Around the diesel's upright exhaust pipe we want a closed space that takes the edge off the noise. This piece is its outer casing.

The pipe is 42 outside and 638 tall. Its cross holes, 12 in diameter, have their centres from 115 to 465 above the flange at its foot. The flange's bolts need spanner room up to about 60. The nearest neighbour is a trim bead on the painted bonnet, 48 from the pipe's axis; keep a visible air gap to it. Discs welded to pipe and casing will close both ends. The casing gets hot, shakes with the engine and stands in the rain. We build two a year.

The bead limits the diameter. Stock S235 tube of 60 x 2 leaves 18 mm of air to it and a ring-shaped space 7 mm wide round the pipe. Round tube needs no rolling or long seam, and 2 mm is thick enough to weld to the end discs.

The casing is sawn to 440 mm and stands from 70 to 510 above the flange. It therefore clears the spanner and reaches 45 mm past the centres of the first and last holes. Both ends are cut square, so the discs lie flat against them.

The pipe's lowest holes begin 109 above the flange, so without a drain rain and condensate could stand 39 mm deep on the lower disc and rust the casing from inside. A hole of 5 mm therefore goes through one wall, centred 6 mm above the lower end, on the side away from the bonnet. Its edge stays 3.5 mm clear of the disc and its weld. With the machine level, no more water than that stays behind, and the hot pipe dries it off.

The space holds (56² − 42²) x π/4 x 440, about 0.47 litres. That is little for a diesel of nearly three litres, so the casing will soften the sharp part of the noise more than the deep part. The level has to be measured on the engine.

CAD program (CadQuery, mm):

```python
"""Silencer casing. z runs up from its lower end, which stands 70 above the flange."""

import cadquery as cq

D, WALL, LENGTH = 60, 2, 440
DRAIN_D, DRAIN_UP = 5, 6  # up: from the lower end to the hole's centre, clear of the end disc's weld

casing = cq.Workplane("XY").circle(D / 2).circle(D / 2 - WALL).extrude(LENGTH)

# drain, through one wall only; the bonnet lies on the +y side
drain = cq.Workplane("XZ", origin=(0, 0, DRAIN_UP)).circle(DRAIN_D / 2).extrude(D / 2 + 1)

result = casing.cut(drain)
```
